This is the left wall of the housing at a robot forearm's elbow, where a wide electronics box narrows into a slim boom. Datum: elbow axis and forearm centreline; x forward, y left, z up.

- A 50 mm cross tube ends at x = 0, z = 0, y = 107. The lower arm passes at y = 108.
- An electronics shelf reaches y = 104, from x = −76 to 168.
- A structural plate and, from x = 410, the boom have their outer faces at y = 71.
- The roof's underside runs through z = 30 at x = −80, 105 at −54, 114 at 30, 80 at 413 and 62 at 440.
- A 20 mm pin, 152 long, is pushed in from the left at x = 216, z = 42 after welding.
- A tool plate is screwed on with M6 at x = 368 and 400, z = −26 and 44.
- Sideways moment 310 N m. Neighbours are welded aluminium.
- 40 a year.

Wide box and slim boom differ by 33 mm a side, and one folded sheet can bridge that without a seam. I use 3.04 mm 5052, which bends well at 4 mm inside radius and welds to its neighbours.

Two opposite bends of 21° form the neck between x = 170 and 255. Behind it the outer face is at y = 107, flush with the tube and just clear of the lower arm. Ahead of it the sheet lies on the structural plate and laps the boom by 70 mm, which gives long weld edges. The top edge follows the roof.

The pin needs a way in, so the neck has a window of 48 × 66 mm with 10 mm corners. Four holes round it take M4 clinch nuts for a cover panel.

The sideways moment acts on two walls 145 mm apart, so each carries 2.1 kN. Beside the window about 280 mm² is left, which sees 8 MPa.

The holes for tube and tool plate are cut by the same laser.

The model, in CadQuery:

```python
"""Left skin."""

import math
import cadquery as cq

T3 = 3.04
BEND_R = 4
CLINCH_HOLE = 5.4  # self-clinching nuts
FOREARM = 1160
BOOM_HALF = 71
BOOM_TIP_R = 53
BOOM_TAPER = 0.7
ELBOW_HALF, NECK_FROM, NECK_TO, SKIN_END, SKIN_LOW = 107, 170, 255, 480, -60
NECK_ANGLE = math.atan2(ELBOW_HALF - BOOM_HALF - T3, NECK_TO - NECK_FROM)
RIDGE, RIDGE_BACK, RIDGE_FALL = (30, 114), 6, 5
TUBE_D = 50
MOUNT_AT, MOUNT_SCREWS = (392, 12), [(x, z) for x in (-24, 8) for z in (-38, 32)]
PANEL_SCREWS = [(x, z) for x in (16, 76) for z in (-45, 78)]
SKIN_TOP = 130


def polar(r, angle, about=(0, 0)):
    return about[0] + r * math.cos(math.radians(angle)), about[1] + r * math.sin(math.radians(angle))


def boom_half_depth(x):
    slope = math.radians(BOOM_TAPER)
    return BOOM_TIP_R / math.cos(slope) + (FOREARM - x) * math.tan(slope)


def upright(point):
    """Selects the vertical edge of the sheet at a corner of its plan."""
    return cq.selectors.NearestToPointSelector((*point, (SKIN_LOW + SKIN_TOP) / 2))


ROOF_LINE = [(-80, -20), (-80, 30), polar(-85, RIDGE_BACK, RIDGE), RIDGE, polar(385, -RIDGE_FALL, RIDGE), (440, boom_half_depth(440))]

# The bent sheet, seen from above
shift = T3 * math.tan(NECK_ANGLE / 2)
outer = [(-90, ELBOW_HALF), (NECK_FROM, ELBOW_HALF), (NECK_TO, BOOM_HALF + T3), (SKIN_END, BOOM_HALF + T3)]
inner = [(-90, ELBOW_HALF - T3), (NECK_FROM - shift, ELBOW_HALF - T3), (NECK_TO - shift, BOOM_HALF), (SKIN_END, BOOM_HALF)]
sheet = (
    cq.Workplane("XY", origin=(0, 0, SKIN_LOW))
    .polyline(outer + inner[::-1])
    .close()
    .extrude(SKIN_TOP - SKIN_LOW)
    .edges(upright(outer[1]) + upright(inner[2]))
    .fillet(BEND_R + T3)
    .edges(upright(inner[1]) + upright(outer[2]))
    .fillet(BEND_R)
)

# The side outline
side = (
    cq.Workplane("XZ")
    .polyline(ROOF_LINE + [(SKIN_END, 30), (SKIN_END, SKIN_LOW), (-45, SKIN_LOW)])
    .close()
    .extrude(-120)
    .edges("|Y")
    .filter(lambda e: e.Center().x < 430 and e.Center().z > 29)
    .fillet(BEND_R)
    .edges("|Y")
    .edges(">X")
    .fillet(6)
    .edges("|Y")
    .edges("<Z")
    .edges("<X")
    .fillet(10)
)

side_holes = (
    cq.Workplane("XZ")
    .circle((TUBE_D + 0.3) / 2)
    .pushPoints([(MOUNT_AT[0] + x, MOUNT_AT[1] + z) for x, z in MOUNT_SCREWS])
    .circle(7 / 2)
    .extrude(-120)
)

# The neck's openings, square to its slope
neck_plane = cq.Plane(
    origin=(NECK_FROM, ELBOW_HALF, 0),
    xDir=(math.cos(NECK_ANGLE), -math.sin(NECK_ANGLE), 0),
    normal=(-math.sin(NECK_ANGLE), -math.cos(NECK_ANGLE), 0),
)
panel_holes = cq.Workplane(neck_plane).pushPoints(PANEL_SCREWS).circle(CLINCH_HOLE / 2).extrude(10, both=True)
window = cq.Sketch().push([(48, 33)]).rect(48, 66).reset().vertices().fillet(10)
rod_pin_way = cq.Workplane(neck_plane).placeSketch(window).extrude(10, both=True)  # the rod pin's way in

result = sheet.intersect(side).cut(side_holes).cut(panel_holes).cut(rod_pin_way)
```
